- Purpose: join a landing leg's strut to a block in the aircraft's frame, so that the leg can be unscrewed.
- Datum: the closed end of the block's bore, measured down the strut's axis, which leans 17° from upright.
- Block: bore 19.3 mm, its mouth 31 mm down. An M5 x 16 screw comes through its 4 mm end wall from above.
- Strut: tube 16 mm outside, 1 mm wall; its end lies 16 mm down.
- A trim ring, 26 mm outside and 19.2 mm bore, slides on from above and must stop 65 mm down.
- Load: 780 N upward at the skid in a hard landing, 89 mm to the side of the block's mouth: 69 N m there.
- Outdoors, wet.
- 400 a year.

The worst section is at the block's mouth, where the leg levers on it. With a 19 mm shank bored 16.1 mm, the ferrule alone would see 69 N m / 326 mm³ = 213 MPa. The bonded strut runs 15 mm past that section and shares the load, which brings it to about 150 MPa. 6061-T6 yields near 275 MPa.

It is a round piece, so it is turned from bar and anodised black against the weather. The length is 80 mm. The strut's seat is 64 mm deep, with 0.05 mm all round for adhesive and a chamfered mouth. The long bond keeps the joint from prying open.

The last 16 mm stay solid except for the M5 thread, which the screw enters by 12 mm.

A head 22 mm across and 15 mm long gives the trim ring its shoulder at 65 mm, and stays inside the ring's 26 mm outline.

The model, in CadQuery:

```python
"""Ferrule, about the middle of its lower, open end, z up the strut; the closed end of the block's bore, the brief's datum, is at z = 80.

STRUT_FROM, FERRULE_FROM and FERRULE_TO count up the strut from the skid's axis.
"""

import cadquery as cq

GLUE = 0.1
LEG_D = 16
STRUT_FROM, STRUT_L = 9, 310
FERRULE_FROM = 255
FERRULE_HEAD = 15
FERRULE_HEAD_D = 22
FERRULE_D = 19
FERRULE_TO = 335

FERRULE_L, FERRULE_BORE_DEEP = FERRULE_TO - FERRULE_FROM, STRUT_FROM + STRUT_L - FERRULE_FROM

r, head, bore = FERRULE_D / 2, FERRULE_HEAD_D / 2, (LEG_D + GLUE) / 2
ferrule = (
    cq.Workplane("XZ")
    .polyline([(bore + 0.4, 0), (head - 1, 0), (head, 1), (head, FERRULE_HEAD), (r, FERRULE_HEAD), (r, FERRULE_L - 1), (r - 1, FERRULE_L),
               (2.5, FERRULE_L), (2.5, FERRULE_BORE_DEEP), (bore, FERRULE_BORE_DEEP), (bore, 0.4)])
    .close()
    .revolve(360, (0, 0, 0), (0, 1, 0))
)

result = ferrule
```
